A balance's pan and its support, 40 g together, stand on a pin that must hold still under 1.18 N placed 30 mm off centre, yet give way when a hand presses with 20 N, sinking or tipping until the support lands elsewhere after 2 mm. Heights are from the top of the load receiver below: a spring, 8.1 mm inside and 9.5 mm outside, stands in a pocket 1 mm deep and pushes up with 5.2 N when 12.5 mm long, and a fixed lip faces down at 13 mm, with an opening of 26.3 mm inside a bore of 29 mm. The support's socket is 6.82 mm across at its mouth, 26 mm up, and narrows by 1 mm in 8.5; the pin reaches it through a 19 mm collar, where damp may get in, and has to conduct static charge, and 8,000 pins a year are wanted.

The pin needs a wide shoulder that the spring holds against the lip. I make this a flange 28.6 mm across, which has 0.2 mm of room all round in the bore. Less the weight of pin, support and pan, the spring holds with about 4.6 N. A load 30 mm out tips the flange on its far edge at 4.6 x 14.3 / (30 + 14.3) = 1.48 N, above the 1.18 N asked. 

The flange is 1.5 mm thick, so its underside lies at 11.5 mm and gives the spring its 12.5 mm. Below it a 7.2 mm spigot keeps the spring central. The spigot ends 3.5 mm above the pocket's floor, so it is still 1.5 mm clear when the support has landed.

Above, a 7 mm shank leaves 6 mm all round in the collar and ends in a cone from 7 to 6 mm. The cone centres the support without play and lets it be pulled off by hand.

It is all round work, so I turn it, from 303 stainless steel, which cuts freely, conducts and stands damp.

The part in build123d (millimetres):

```python
"""Cone pin. Measured from the receiver's top; the bush is the piece with the fixed lip and the bore. It sinks under 4.6 N on the pan's centre, and tips on the flange's edge under 1.2 N at 40 from it."""

from build123d import *

bush_seat = 13
bush_bore = 29
pin_flange, pin_spigot, pin_travel, cone_d, cone_h, cone_foot = (bush_bore - 0.4, 1.5), 7.2, 3.5, (7, 6), 8.5, 24.5
spring_z = -1
pin_collar = bush_seat - pin_flange[1]
pin_end = spring_z + pin_travel


def outline(corners, plane=Plane.XY):
    """A face through corners (u, v) or (u, v, radius)."""
    with BuildSketch(plane) as sketch:
        Polygon(*[c[:2] for c in corners], align=None)
        for u, v, radius in (c for c in corners if len(c) == 3):
            fillet(sketch.vertices().sort_by_distance((u, v))[0], radius)
    face = sketch.sketch.face()
    return face if face.normal_at().dot(plane.z_dir) > 0 else -face


def turned(profile):
    """A round piece from its half section (radius, z)."""
    with BuildPart() as piece:
        revolve(outline(profile, Plane.XZ), Axis.Z)
    return piece.part


top = cone_foot + cone_h

result = turned([(0, pin_end), (pin_spigot / 2 - 0.3, pin_end), (pin_spigot / 2, pin_end + 0.3), (pin_spigot / 2, pin_collar), (pin_flange[0] / 2, pin_collar),
               (pin_flange[0] / 2, bush_seat), (cone_d[0] / 2, bush_seat), (cone_d[0] / 2, cone_foot), (cone_d[1] / 2, top, 0.5), (0, top)])
```
